Two screw holes show on the outer side of the toy robot's right thigh. I'd like a dark trim piece that hides them and gives the thigh some relief.

Measure x backward from the wheel's axle, y up from the floor, and z from the leg's middle plane, with outward negative. The thigh's side is flat at z -10.2. The flat has blended corners near (1, 111), (22, 122), (22, 146), (-2, 155) and (-28, 143), and runs on forward to the knee, a barrel of 15.8 mm radius about (-46.5, 114). The screw holes are 5.7 mm wide, at (13, 127) and (-15, 132). For fixing there are blind holes at (-19, 121) and (5, 140): 3.1 mm at the mouth, 3.0 mm at the bottom, 4.7 mm deep.

Stand no more than 8 mm off the thigh. It has to survive a 40 N pull, yet come off when the leg is opened. 50,000 a year.

The outline follows the thigh's flat a little inside its edge, from x -29 to 20.5 and y 114 to 149. It covers both screw holes and stops at least 4 mm short of the knee's barrel.

It stands 4.8 mm high: a steep skirt of 1.7 mm, then a bevel that draws the face in by 3 mm. That gives the relief without an edge to catch on. Moulded solid it would be the thickest wall around and would sink, so it is a hollow ABS cap with 1.3 mm walls.

Two crossed-rib pegs press into the given holes. Behind a short lead-in the ribs are 3.2 mm across, and they are crushed by 0.1 mm at each end; about 50 N a peg is the estimate, so the pair should pass 40 N. The piece can be prised off to reach the screws, though the crushed ribs grip less each time.

The model, in CadQuery:

```python
"""Thigh insert right."""

import math
import cadquery as cq

FLOW = math.inf  # a rounding that takes all of both its edges
TRIM = 1.3
SLIGHT = 0.6
PEG_D = 3
PEG_LENGTH = 4.5
PEG_RIB = 1
CRUSH = 0.1
THIGH_SIDE = 10.2
THIGH_INSERT, THIGH_PEGS = [(-26, 114, 3), (4, 113.5, FLOW), (20.5, 122, FLOW), (20.5, 143, FLOW), (-5, 150, 5), (-30, 129, 4)], [(-19, 121), (5, 140)]


def average(values):
    values = list(values)
    return math.fsum(values) / len(values)


def inward(outline):
    """The inward normals of the edges before and after each corner."""
    normals = [cq.Vector(a[1] - b[1], b[0] - a[0], 0).normalized() for a, b in zip(outline, outline[1:] + outline[:1])]
    return list(zip(normals[-1:] + normals[:-1], normals))


def inset(outline, by):
    """The outline drawn in by one distance, or by a pair of them at each corner."""
    out = []
    for k, ((x, y, r), (m, n)) in enumerate(zip(outline, inward(outline))):
        a, b = by[k] if isinstance(by, list) else (by, by)
        sine, cosine = m.cross(n).z, m.dot(n)
        move = (m + n) * ((a + b) / 2 / (1 + cosine)) + (m - n) * ((a - b) / 2 / max(1 - cosine, 0.4))
        out.append((x + move.x, y + move.y, r and max(r - min(a, b) * sine / (1 + cosine), min(r, 0.3))))
    return out


def spans(points, radii, lengths):
    """Straights (two points) and curves (three) along a polygon; it is closed if it has as many lengths as points. The last rounding may run into a point of radius None."""
    count, cuts, out = len(points), [], []
    for k, length in enumerate(lengths):
        p, q, r, s = points[k], points[(k + 1) % count], radii[k], radii[(k + 1) % count]
        r, s = (FLOW, 0) if s is None else (r, s)
        a, b = min(r / length, 0.45), min(s / length, 0.45)
        a, b = (0.5, 0.5) if r == s == FLOW else (1 - b, b) if r == FLOW else (a, 1 - a) if s == FLOW else (a, b)
        cuts.append((p + (q - p) * a, q + (p - q) * b, FLOW not in (r, s)))
    for k, (start, end, straight) in enumerate(cuts):
        out += [[cuts[k - 1][1], points[k], start]] * bool(radii[k]) + [[start, end]] * straight
    return out


def ring(z, outline):
    points = [cq.Vector(x, y, z) for x, y, _ in outline]
    return spans(points, [r for *_, r in outline], [(q - p).Length for p, q in zip(points, points[1:] + points[:1])])


def rim(curves):
    return cq.Wire.assembleEdges([cq.Edge.makeBezier(list(c)) if len(c) > 2 else cq.Edge.makeLine(*c) for c in curves])


def slopes(a, b):
    """How far each edge leans in from station a to station b, at each corner, in radians."""
    return [[math.atan2(n.dot(cq.Vector(q[0] - p[0], q[1] - p[1], 0)), abs(b[0] - a[0])) for n in pair] for p, q, pair in zip(a[1], b[1], inward(a[1]))]


def hollowed(stations, wall):
    """The stations of the surface that lies one wall inside. It runs past the first station, which is the open side."""
    out = []
    leans = [slopes(a, b) for a, b in zip(stations, stations[1:])]
    for k, (z, outline, r) in enumerate(stations):
        before, after = leans[max(k - 1, 0)], leans[min(k, len(leans) - 1)]
        mean = [[((a + b) / 2, (b - a) / 2) for a, b in zip(p, q)] for p, q in zip(before, after)]
        rise = -wall / 2 if k == 0 else -wall if k == len(leans) else -wall * average(math.sin(a) / math.cos(d) for p in mean for a, d in p)
        by = [tuple((wall / math.cos(d) + rise * math.sin(a)) / math.cos(a) for a, d in p) for p in mean]
        out.append((z + rise, inset(outline, by), r and max(r - wall * 0.6, min(r, 0.4))))
    return out


def along(points, t):
    """The point at t on the straight or curve that these points control."""
    while len(points) > 1:
        points = [p + (q - p) * t for p, q in zip(points, points[1:])]
    return points[0]


def band(columns):
    """The side faces of one storey of a body: ruled where it rises straight, smooth where it is rounded."""
    straight = len(columns[0][0]) == 2
    steps = 1 if straight else 6
    sections = [rim([[along(column, i / steps) for column in curve] for curve in columns]) for i in range(steps + 1)]
    return cq.Workplane(obj=cq.Solid.makeLoft(sections, straight)).faces("not |Z").vals()


def body(stations, wall=0):
    """A solid lofted through stations, from its parting outward; with wall, the room inside."""
    stations = hollowed(stations, wall) if wall else stations
    z, outline, edge = stations[-1]
    levels = [(z, outline) for z, outline, _ in stations] + [(z, inset(outline, edge))]
    rings = [ring(*level) for level in levels]
    steps = [average((q[0] - p[0]).Length for p, q in zip(a, b)) for a, b in zip(rings, rings[1:])]
    radii = [0, *(r for *_, r in stations[1:]), None]
    columns = [[spans(column, radii, steps) for column in zip(*curves)] for curves in zip(*rings)]
    faces = [cq.Face.makeFromWires(rim(rings[0])), cq.Face.makeFromWires(rim(rings[-1]))]
    for k in range(len(columns[0][0])):
        faces += band([[column[k] for column in curve] for curve in columns])
    return cq.Workplane(obj=cq.Solid.makeSolid(cq.Shell.makeShell(faces)))


def pillow(outline, z0, z1, bevel, edge=1.2, skirt=0.35):
    """Stations of a trim cap: a drafted skirt, then a bevel up to its face."""
    return [(z0, outline, 0), (z0 + (z1 - z0) * skirt, inset(outline, abs(z1 - z0) * skirt * 0.04), edge), (z1, inset(outline, bevel), edge)]


def peg(height):
    """Two crossed ribs with a lead-in of 25 degrees. They rise by height above the seat, into the wall of a hollow cap."""
    rib = (
        cq.Workplane("XY", origin=(0, 0, -PEG_LENGTH))
        .slot2D(PEG_D + 2 * CRUSH, PEG_RIB)
        .extrude(PEG_LENGTH + height, taper=-SLIGHT)
    )
    tip, length = (PEG_D - 0.8) / 2, PEG_LENGTH + height + 0.1
    lead_in = cq.Solid.makeCone(tip, tip + length * math.tan(math.radians(25)), length, cq.Vector(0, 0, -PEG_LENGTH))
    return rib.union(rib.rotate((0, 0, 0), (0, 0, 1), 90)).intersect(cq.Workplane(obj=lead_in))


def cap(stations, spots):
    """A hollow piece of trim, with its pegs."""
    seat, top = stations[0][0], stations[-1][0]
    part = body(stations).cut(body(stations, TRIM), clean=False)
    for x, y in spots:
        part = part.union(peg(top - TRIM / 2 - seat).translate((x, y, seat)), clean=False)
    return part


THIGH_SHELL = pillow(THIGH_INSERT, THIGH_SIDE, THIGH_SIDE + 4.8, 3)

result = cap(THIGH_SHELL, THIGH_PEGS).mirror("XY")
```
